This part closes the greased gear case that is also the right wheel's swinging arm on a robot vacuum; 40,000 are needed a year. From the axle's centre on the case's back (x rearward, y up; z is counted outboard, which is the negative direction of a right-handed frame), the case ends at z 7 with a lip 1 mm high, gears reach z 10.6, and the cover must hold a 10 x 4 mm axle bush from z 10.8, the free ends of 2 mm gear pins at (-16.2, 11.4) and (-30, 21) that reach z 12.6, a 4 mm pivot pin at (-43, -14), and the 3 mm tip of a spring post at (-33, 47), whose loop pulls 4 N and must not slip off. Screws of 2.9 mm enter the case at (18.5, -13.7), (-28, -7.4) and (-12, 33); the bush carries up to 30 N, a fixed rib 12.5 mm above the axle, from z 13.4 outward, stops the arm, and there is room to z 17 round the axle, but at the pivot only to z 12.95, where a fixed saddle for the pivot pin keeps the arm in its place sideways.

The cover has to line up with axle, pivot and two gear pins at once, in a shape full of seats, so it is moulded in ABS, with a 2 mm face and 2.1 mm side walls.

- Four round seats would fight each other's scatter. The pin at (-30, 21) therefore lies in a slot with 0.2 mm of freedom each way along the line of the shafts. Its flanks still take the tooth force, which acts mostly across that line.
- The other pin has a round 2.04 mm seat in a small boss, against which its gear runs.
- A boss of 12.5 mm radius rises to z 16.4 round the bush. It gives the stop rib about 2 mm of contact, and a ring-shaped core keeps it from being a thick lump.
- A recess 1.15 mm deep laps over the case's lip and holds the grease in.
- A 3 mm plate reaches up to the spring post and closes over its loop; the post's tip enters a 3.2 mm hole.

CAD program (CadQuery, mm):

```python
"""Right gear cover."""

import math
import cadquery as cq

THIN = 2
FINE = 0.6
CLEAR_D = 3.2
GRIP = 2.8  # length of a moulded seat that has no draft
AXLE = (32, 35)
CASE_WALL = 2.1
CASE_SPLIT = 7
CASE_ROOM = 10.8
CASE_R, CASE_BOSS_R, CASE_BOSS_H = 19.6, 12.5, 16.4
PIVOT = (-11, 21)
PIVOT_D = 4
ARM_PIVOT = (PIVOT[0] - AXLE[0], PIVOT[1] - AXLE[1])
WHEEL_STAGES = [(0.6, 12, 54), (0.6, 12, 44), (0.5, 12, 44)]  # module, pinion, wheel, from the axle to the motor
WHEEL_LEVELS = [(2.7, 6.9), (7.3, 10.3), (2.7, 5.7)]  # faces of those wheels, from the case's back
MOTOR_HEADING = 145
CASE_SCREWS, CASE_EAR = [(18.5, -13.7), (-28, -7.4)], 12.8
HOOK, TOP_SCREW, TOP_EAR = (-33, 47), (-12, 33), 10  # the top screw lies low, to pass the ride stop
SLEEVE_D = 8.2
BUSH = (6.05, 10, 4)  # bore, outside, length
HOOK_TIP = 3
END_PLAY = 0.2
PIN_D, PIN_L, PIN_FOOT = 2, 14, 1.4  # gear pins, trapped between blind seats
PIN_TOP = PIN_L - PIN_FOOT + 0.1
GEAR_HUB = 4.4
PIN_SLOT = 0.2  # a slot takes up so much scatter each way between the seats of gear case and cover


def polar(r, degrees, about=(0, 0)):
    return (about[0] + r * math.cos(math.radians(degrees)), about[1] + r * math.sin(math.radians(degrees)))


def slope(degrees):
    return math.tan(math.radians(degrees))


def wrap(circles, z, grow=0):
    """The outline, at height z, of a band laid anticlockwise round circles (x, y, r); a negative r is a hollow corner."""
    circles = [(x, y, r + grow) for x, y, r in circles]
    ways = [math.degrees(math.atan2(b[1] - a[1], b[0] - a[0]) - math.acos((a[2] - b[2]) / math.dist(a[:2], b[:2])))
            for a, b in zip(circles, circles[1:] + circles[:1])]
    x, y, r = circles[0]
    band = cq.Workplane("XY", origin=(0, 0, z)).moveTo(*polar(r, ways[-1], (x, y)))
    for k, (x, y, r) in enumerate(circles):
        come, go, after = ways[k - 1], ways[k], circles[(k + 1) % len(circles)]
        half = (go - come) % 360 / 2 if r > 0 else -((come - go) % 360) / 2
        band = band.threePointArc(polar(r, come + half, (x, y)), polar(r, go, (x, y)))
        band = band.lineTo(*polar(after[2], go, after))
    return band.close()


def link(a, b, d, z):
    return wrap([(*a, d / 2), (*b, d / 2)], z)


def turned(profile, at=(0, 0)):
    """Revolves corners (r, z) about z at a place."""
    return (
        cq.Workplane("XZ")
        .polyline(profile)
        .close()
        .revolve(360, (0, 0, 0), (0, 1, 0))
        .translate((at[0], at[1], 0))
    )


def bore(d, z0, z1, at=(0, 0), lead=0.3, draft=0):
    """A hole from z0 to z1, with a lead-in at z0; a draft widens it toward z0."""
    way, mouth = math.copysign(1, z1 - z0), d / 2 + abs(z1 - z0) * slope(draft)
    return turned([(0, z0), (mouth + lead, z0), (mouth, z0 + way * lead), (d / 2, z1), (0, z1)], at)


def seat(d, z0, z1, at=(0, 0)):
    """A cored seat that is parallel where it grips, at its far end z1, and has a lead-in at z0."""
    way = math.copysign(1, z1 - z0)
    mouth = d / 2 + max((abs(z1 - z0) - GRIP) * slope(FINE), 0.03)
    return turned([(0, z0), (mouth + 0.3, z0), (mouth, z0 + way * 0.3), (d / 2, z1 - way * GRIP), (d / 2, z1), (0, z1)], at)


def post(at, top, foot, d):
    """A round boss that measures d at its top."""
    return turned([(0, foot), (d / 2 + abs(top - foot) * slope(FINE), foot), (d / 2, top), (0, top)], at)


def spans(stages):
    """Distances of a gear train's shafts from its output."""
    return [sum(m * (a + b) / 2 for m, a, b in stages[:k + 1]) for k in range(len(stages))]


WHEEL_SHAFTS = [polar(r, MOTOR_HEADING) for r in spans(WHEEL_STAGES)]


def arm_outline(z, grow=0):
    return wrap([(0, 0, CASE_R), (*WHEEL_SHAFTS[-1], 14.7), (*ARM_PIVOT, 5.5), (-28, -12, -8)], z, grow)


def arm_ears(d, z):
    """Screw lugs, each tied to the case's wall."""
    (rear, front), top = CASE_SCREWS, TOP_SCREW
    return [
        link(rear, (rear[0] * 0.85, rear[1] * 0.85), d, z),
        link(front, (front[0], front[1] + 3), d, z),
        link(top, (top[0] - 1.5, top[1] - 2.6), d, z),
    ]


def pin_cap(at, z0, z1, d=PIN_D):
    """A cone that closes the seat of a gear pin."""
    return turned([(0, z0), (d / 2 + 1.6, z0), (d / 2 + 0.3, z1), (0, z1)], at)


def make_left_gear_cover():
    face, (*ears, top_ear) = CASE_ROOM + THIN, arm_ears(6.4, CASE_SPLIT)
    cover = arm_outline(CASE_SPLIT).extrude(face - CASE_SPLIT, taper=FINE)
    cover = cover.faces(">Z").edges().chamfer(0.8)
    for ear in ears:
        cover = cover.union(ear.extrude(CASE_EAR - CASE_SPLIT, taper=FINE))
    cover = cover.union(top_ear.extrude(TOP_EAR - CASE_SPLIT, taper=FINE))
    # it keeps the spring's loop on its post
    cover = cover.union(wrap([(*WHEEL_SHAFTS[-1], 6), (*HOOK, 3.6)], CASE_SPLIT).extrude(TOP_EAR - CASE_SPLIT))
    boss = turned([(0, face - 1), (CASE_BOSS_R, face - 1), (CASE_BOSS_R - 0.08, CASE_BOSS_H), (0, CASE_BOSS_H)])
    cover = cover.union(boss.faces(">Z").edges().fillet(0.8))
    cover = cover.cut(arm_outline(CASE_SPLIT, -CASE_WALL).extrude(CASE_ROOM - CASE_SPLIT, taper=FINE))
    cover = cover.union(post(ARM_PIVOT, CASE_SPLIT + 1.2, face - 1, SLEEVE_D))
    cover = cover.cut(arm_outline(CASE_SPLIT, -1).extrude(1.15))
    cover = cover.cut(turned([
        (6.9, CASE_ROOM),
        (CASE_BOSS_R - THIN, CASE_ROOM),
        (CASE_BOSS_R - THIN - 0.1, CASE_BOSS_H - 1.8),
        (7, CASE_BOSS_H - 1.8),
    ]))
    cover = cover.cut(seat(BUSH[1] - 0.09, CASE_ROOM, CASE_ROOM + BUSH[2]))
    cover = cover.cut(bore(PIVOT_D + 0.15, face, CASE_SPLIT, ARM_PIVOT, draft=FINE))
    for shaft in WHEEL_SHAFTS[:2]:
        cover = cover.union(pin_cap(shaft, face, PIN_TOP + 1.1))
    pin_boss = WHEEL_LEVELS[1][1] + END_PLAY
    cover = cover.union(post(WHEEL_SHAFTS[0], pin_boss, face - 1, GEAR_HUB))
    cover = cover.cut(bore(PIN_D + 0.04, pin_boss, PIN_TOP, WHEEL_SHAFTS[0], 0.25))
    # the first gear's pin lies in a slot along the line of the shafts, whose flanks bear the teeth's force
    slot_ends = [polar(way * PIN_SLOT, MOTOR_HEADING, WHEEL_SHAFTS[1]) for way in (1, -1)]
    cover = cover.cut(link(*slot_ends, PIN_D + 0.04, CASE_ROOM).extrude(PIN_TOP - CASE_ROOM))
    cover = cover.cut(link(*slot_ends, PIN_D + 0.04 + 2 * 0.25, CASE_ROOM).extrude(0.25, taper=45))
    screw_r = (CLEAR_D + 0.12) / 2
    for screw in CASE_SCREWS:
        cover = cover.cut(turned([
            (0, CASE_SPLIT),
            (screw_r - (CASE_EAR - CASE_SPLIT) * slope(FINE), CASE_SPLIT),
            (screw_r, CASE_EAR),
            (0, CASE_EAR),
        ], screw))
    return cover.cut(
        cq.Workplane("XY", origin=(0, 0, CASE_SPLIT))
        .moveTo(*TOP_SCREW)
        .circle(CLEAR_D / 2)
        .moveTo(*HOOK)
        .circle((HOOK_TIP + 0.2) / 2)
        .extrude(TOP_EAR - CASE_SPLIT)
    )


result = make_left_gear_cover().mirror("XY")
```
